This plate fixes a 1.5 kg contactor either to a 35 mm top-hat rail, with lips 1 or 1.5 mm thick, or to a flat panel with M6 screws: two 40 mm apart at the load end and at least one at the supply end, about 55 mm either side of centre. With x across, y toward the supply end and z up from the panel, all from the plate's centre, the plastic base sits at z = 5.1 and takes four 3.5 mm screws at x ±29, y ±33; beneath it a moulded latch, 22.6 mm wide with 38 mm wings at y −32 to −24, slides 3 mm along y, and its 8 mm wide lug must stop at y = −19.5 under a 6 to 16 N spring. That spring lies level with the plate, from y = −33 to −22, and an 8 mm wide peg of the base, at y −35.2 to −33, reaches down to z = 3.6 to back it. The latch's wings are 1.85 mm thick, and its pull has an opening 11 mm wide, at y −62 to −49, for a tab of the plate. Tightening a power terminal twists the plate on its rail with 12 N m, the cabinet is dry, the space is 95 × 145 mm, and 100,000 are needed a year.

Only 5.1 mm lies between panel and base, and the rail grip has to fit in it. That decides for 1.5 mm steel S355, pressed in one piece and zinc plated: a 1.5 mm hook under a 1.9 mm slot still clears the panel by 0.2 mm, and the slot takes both lips.

The middle is therefore raised 3.6 mm, while both ends step down to the panel and carry the M6 screws. The load-end slots are open, so the plate can slide under screws already started.

Hooks, stops and latch guides are all bent out of the sheet. A hook and the opposite stop are 59 mm apart across the plate, so 12 N m puts 12 / 0.059 = 200 N on a stop 7 mm wide. With a lever of at most 2.25 mm, that is 200 × 2.25 / (7 × 1.5² / 6) = 171 MPa, about half the steel's yield strength of 355 MPa.

The edge at y = −19.5 of an 8.6 mm wide window stops the latch's lug.

The part in build123d (millimetres):

```python
"""Mounting plate."""

from math import radians, tan
from build123d import *

PLAY = 0.3
BOTH = (-1, 1)
HALF_L = 63.5
CLEAR = 3.8
PLATE_T, PLATE_R, PLATE_W, RISER_Y, JOG = 1.5, 1.2, 77, 41.5, 50
FIX_D, FIX_PITCH, FIX_Y, FIX_X, SLOT_L, FINGER_BACK = 6.5, 40, 55, -30, 15.5, 6.5
EDGE_X, EDGE_W, CORNER_BACK, PLATE_WINDOW, SLOT_X, LIP_Z = 5.5, 60, 3.5, (11.5, 10), -1.5, 6.5  # supply end
RAIL_Z = 3.6
RAIL_HALF = 17.6
RAIL_SLOT = 1.9
RAIL_REACH = 2.6
PLATE_SCREWS = [(i * 29, j * 33) for i in BOTH for j in BOTH]
BASE_Z = RAIL_Z + PLATE_T
FOOT_MID, WEB_MID = PLATE_T / 2, RAIL_Z + PLATE_T / 2
HOOK_Y, HOOK_MID, HOOK_JOG, GUIDE_Y, GUIDE_MID = 19.6, RAIL_Z - RAIL_SLOT - PLATE_T / 2, 60, -18.6, 0.8
RISER_RUN, HOOK_RUN, GUIDE_RUN = ((WEB_MID - z) / tan(radians(jog)) for z, jog in ((FOOT_MID, JOG), (HOOK_MID, HOOK_JOG), (GUIDE_MID, JOG)))
HAT = [(s * y, z) for s in BOTH for y, z in [(RISER_Y - RISER_RUN / 2, WEB_MID), (RISER_Y + RISER_RUN / 2, FOOT_MID), (HALF_L, FOOT_MID)][::s]]
TONGUE_W, TONGUE_ROOT, TONGUE_END = 21, -37.5, -55.5
STOP_Y = -RAIL_HALF - PLATE_T / 2
LANCES = [  # middle, width and middle line (y, z) from the root
    *[(s * 28, 12, [(HOOK_Y + 2.5, WEB_MID), (HOOK_Y, WEB_MID), (HOOK_Y - HOOK_RUN, HOOK_MID), (RAIL_HALF - RAIL_REACH, HOOK_MID)]) for s in BOTH],  # rail hooks
    *[(s * 31, 7, [(STOP_Y - 3.2, WEB_MID), (STOP_Y, WEB_MID), (STOP_Y - 0.3, 0.5)]) for s in BOTH],  # rail stops
    *[(s * 17.5, 10, [(GUIDE_Y + 2, WEB_MID), (GUIDE_Y, WEB_MID), (GUIDE_Y - GUIDE_RUN, GUIDE_MID), (-30, GUIDE_MID)]) for s in BOTH],  # latch guides
    *[(x, w, [(60, FOOT_MID), (57, FOOT_MID), (57, LIP_Z)]) for x, w in ((-16.5, 10), (24, 17))],  # lips
]
TONGUE_TAB = (0, 10, [(TONGUE_END, WEB_MID), (TONGUE_END - 3, WEB_MID), (TONGUE_END - 3, 0.5)])
LUG_W = 8
LUG_Y = -19.5
LATCH_SEATS = (-33, -22)
PEG_Y = LATCH_SEATS[0] - 4


def bent_strip(line, t, r, width, middle=0):
    """Sheet of thickness t along a middle line in (y, z), bent to the inside radius r."""
    with BuildPart() as strip:
        with BuildSketch(Plane.YZ.offset(middle)):
            with BuildLine():
                FilletPolyline(*line, radius=r + t / 2)
            trace(line_width=t)
        extrude(amount=width / 2, both=True)
    return strip.part


def plate_plan(stretch=0):
    """The plate from above, without its tabs. The feet lie further out by stretch before the risers are bent."""
    end, fix, gap = HALF_L + stretch, FIX_Y + stretch, 2 * PLATE_T
    with BuildSketch() as plan:
        with Locations((0, -CORNER_BACK / 2)):
            RectangleRounded(PLATE_W, 2 * end - CORNER_BACK, 4)
        with Locations((EDGE_X, end - 5)):
            RectangleRounded(EDGE_W, 10, 2)
        with Locations(*[(s * FIX_PITCH / 2, -end) for s in BOTH]):
            SlotOverall(2 * SLOT_L, FIX_D, rotation=90, mode=Mode.SUBTRACT)
        with Locations((0, -end)):
            Rectangle(FIX_PITCH, 2 * FINGER_BACK, mode=Mode.SUBTRACT)
            Rectangle(TONGUE_W + gap, 2 * (end + TONGUE_ROOT), mode=Mode.SUBTRACT)
        fillet([v for v in plan.vertices() if v.Y < -fix and abs(v.X) < 30], 1.5)
        with Locations((FIX_X, fix)):
            Circle(FIX_D / 2, mode=Mode.SUBTRACT)
        with Locations((SLOT_X, fix - 1)):
            SlotOverall(12, FIX_D, rotation=90, mode=Mode.SUBTRACT)
        with Locations((PLATE_WINDOW[0], fix - 2)):
            RectangleRounded(PLATE_WINDOW[1], PLATE_WINDOW[1], 1, mode=Mode.SUBTRACT)
        with Locations(*PLATE_SCREWS):
            Circle(CLEAR / 2, mode=Mode.SUBTRACT)
        with Locations((0, (PEG_Y + LUG_Y) / 2)):
            Rectangle(LUG_W + 2 * PLAY, LUG_Y - PEG_Y, mode=Mode.SUBTRACT)
        for x, width, line in LANCES:
            reach = round(Wire.make_polygon(line, close=False).length + PLATE_T) * (1 if line[1][0] > line[0][0] else -1)
            with Locations((x, line[0][0] + reach / 2 + (stretch if line[0][0] > RISER_Y else 0))):
                Rectangle(width + gap, abs(reach), mode=Mode.SUBTRACT)
    return plan.sketch


with BuildPart() as plate:
    add(bent_strip(HAT, PLATE_T, PLATE_R, PLATE_W + 2))
    extrude(plate_plan(), BASE_Z + 1, both=True, mode=Mode.INTERSECT)
    with Locations((0, (TONGUE_ROOT + TONGUE_END) / 2, WEB_MID)):
        Box(TONGUE_W, TONGUE_ROOT - TONGUE_END, PLATE_T)
    for x, width, line in [*LANCES, TONGUE_TAB]:
        add(bent_strip(line, PLATE_T, PLATE_R, width, x))

result = plate.part
```
